At the end of each drone arm, a motor sits over the tube and a spray outlet may hang below it. Design the piece that closes the mount from below and carries the outlet. Datum: the point under the motor's axis, x outward along the arm.

- It lies against two tube clamps, each 8 mm long and 52 mm wide, centred at x = ±48.
- Four M3 bolts from the motor side pass it at (±48, ±21.5) and end in nuts underneath. Each is tightened to about 1 kN; thrust adds 33 N.
- A 4 mm dowel in the outer clamp, at (48, 0), must locate it.
- The outlet's foot, 42 mm along x by 58 mm, is held underneath by M3 screws at (±16, ±24). Two of the eight arms have none, but use the same piece.
- Keep the arm's end light. Wet with spray.
- 800 a year.

The load is mostly squeeze from four bolts, with little bending, so a flat plate of 3 mm phenolic laminate is enough. It doesn't corrode in the spray and is routed in one flat cut, holes included; only the dowel's hole needs a reamer afterwards.

At 114 x 66 mm it reaches 5 mm past the clamps' outer faces and 7 mm past their sides, so both are fully backed. The bolt and outlet holes are 3.4 mm. The dowel's hole is 4.02 mm, a close sliding fit, because this pin sets the position and the bolts only clamp. The play is only about 0.01 mm, finer than a router holds, so this hole is routed to 3.8 mm and reamed to size.

A 38 x 32 mm window with 6 mm corners takes weight out of the middle. The outlet's foot covers it with 2 mm to spare at each end. It leaves 6.6 mm of laminate between its edge and the outlet's screw holes. All eight plates carry those holes, so one program serves every arm.

The part in CadQuery (millimetres):

```python
"""Lower plate."""

import cadquery as cq

CLEAR = {3: 3.4, 4: 4.5}  # clearance holes
DOWEL_D = 4
DOWEL_HOLE = DOWEL_D + 0.02
SHEET = 3  # laminate panels and small plates
CLAMP_BOLT_Y = 21.5
MOUNT_L, MOUNT_W, MOUNT_CLAMP_X = 114, 66, 48
MOUNT_WINDOW = (38, 32, 6)  # it lightens the lower plate where the nozzle's base covers it
BASE_SCREW = (16, 24)


def corners(x, y):
    return [(-x, -y), (x, -y), (x, y), (-x, y)]


def rounded_rect(length, width, radius):
    return cq.Sketch().rect(length, width).vertices().fillet(radius)


def routed(outline, holes, windows=None, thick=SHEET):
    """A routed plate: its outline, its holes by diameter, and what else is cut out."""
    plate = cq.Workplane("XY").placeSketch(outline).extrude(thick)
    for d, points in holes.items():
        plate = plate.cut(cq.Workplane("XY").pushPoints(points).circle(d / 2).extrude(thick))
    if windows is not None:
        plate = plate.cut(cq.Workplane("XY").placeSketch(windows).extrude(thick))
    return plate


MOUNT_BOLTS = corners(MOUNT_CLAMP_X, CLAMP_BOLT_Y)

holes = {CLEAR[3]: MOUNT_BOLTS + corners(*BASE_SCREW), DOWEL_HOLE: [(MOUNT_CLAMP_X, 0)]}

result = routed(rounded_rect(MOUNT_L, MOUNT_W, 1.5), holes, rounded_rect(*MOUNT_WINDOW))
```
